This door closes an airlock's front hatch, 198 x 196 mm, and lets the user see the dishes inside through a separate clear window. From the hatch's centre, two hinges below take M4 screws at ±45 and ±77 mm across and 113 mm down and turn about an axis 125.5 mm down, a steel armature 30 mm across and 6 mm thick meets a magnet 120 mm up whose face is flush with the frame, and a handle takes M4 screws at ±64 mm across and 123 mm up. An inductive sensor, 8 mm across, stands 1.3 mm out of the frame opposite the right-hand handle screw and tells by its steel head that the door is shut. A 3 mm sponge seal, 210 x 208 mm outside, must be squeezed to 2 mm and, with the purge pressure, pushes outward with about 107 N; a panel above starts 138 mm up, and the rail that carries the hinges starts 126 mm down. Fifty a year are needed.

The armature also serves as the stop. It is 6 mm thick and sits in a pocket 4 mm deep, so it stands 2 mm proud, and when it meets the magnet the seal has exactly 2 mm left. The pocket runs out through the top edge and leaves 6 mm of door behind it.

The door is 216 x 260 x 10 mm, routed from acrylic sheet in one set-up, from the inside. It covers the seal by 3 mm at the sides and reaches up for magnet and handle, ending 3 mm below the panel. The magnet has to hold about 107 x 125 / 245 = 55 N.

The window lies in a 5 mm deep rebate on the inside, with an 8 mm lap round a 125 x 168 mm opening, so gas pressure presses it onto its ledge. Handle screws enter from the inside, their heads in 9 mm recesses 2 mm deep. The heads are 2.2 mm high, so with the door shut the right-hand one stays 0.5 mm clear of the sensor. All screw holes lie outside the seal, so none can leak.

The part in OpenSCAD (millimetres):

```openscad
// Outer door, seen from outside. The origin lies 185 mm below the hatch's centre, on the door's inside face.

$fn = 96;

SIDES = [-1, 1];
GAP = 2;
M4 = 4;
M4_FREE = 4.5;
HATCH_V = 185;
DOOR = [216, 260];
DOOR_V = 190;
DOOR_T = 10;
SIGHT = [125, 168];
SIGHT_LAP = 8;
SIGHT_T = 5;
HINGE_V = 59.5;
HINGE_U = 61;
HINGE_HOLES = [for (x = [-16, 16]) [x, 12.5]];  // moving leaf
HANDLE_V = 308;
HANDLE_SPAN = 128;
LOCK_V = 305;
LOCK_D = 30;
KEEPER_T = 6;
HANDLE_SINK = [9, 2];  // diameter, depth
eps = 0.01;

module rounded_rectangle(size, r) {
    offset(r = r)
        square([size.x - 2 * r, size.y - 2 * r], center = true);
}

// Holes from the z = 0 face, through the door unless a depth is given.
module holes(places, d, depth = DOOR_T + eps) {
    for (p = places)
        translate([p.x, p.y, -eps])
            cylinder(d = d, h = depth + eps);
}

// Screws of a pair of hinges, along and across their axis.
hinge_places = [for (s = SIDES, p = HINGE_HOLES) [s * HINGE_U + p.x, HINGE_V + p.y]];
handle_places = [for (s = SIDES) [s * HANDLE_SPAN / 2, HANDLE_V]];

module door() {
    difference() {
        linear_extrude(DOOR_T)
            difference() {
                translate([0, DOOR_V])
                    rounded_rectangle(DOOR, 2);
                translate([0, HATCH_V])
                    rounded_rectangle(SIGHT, 4.5);  // round corners
            }

        // rebate for the window
        translate([0, HATCH_V, -eps])
            linear_extrude(SIGHT_T + eps)
                rounded_rectangle([for (size = SIGHT) size + 2 * SIGHT_LAP + 0.2], 6);

        holes(hinge_places, M4);

        // seat of the keeper
        translate([0, 0, -eps])
            linear_extrude(KEEPER_T - GAP + eps)
                hull()
                    for (v = [LOCK_V, LOCK_V + LOCK_D])
                        translate([0, v])
                            circle(d = LOCK_D + 0.4);

        holes(handle_places, M4_FREE);
        holes(handle_places, HANDLE_SINK[0], HANDLE_SINK[1]);
    }
}

door();
```
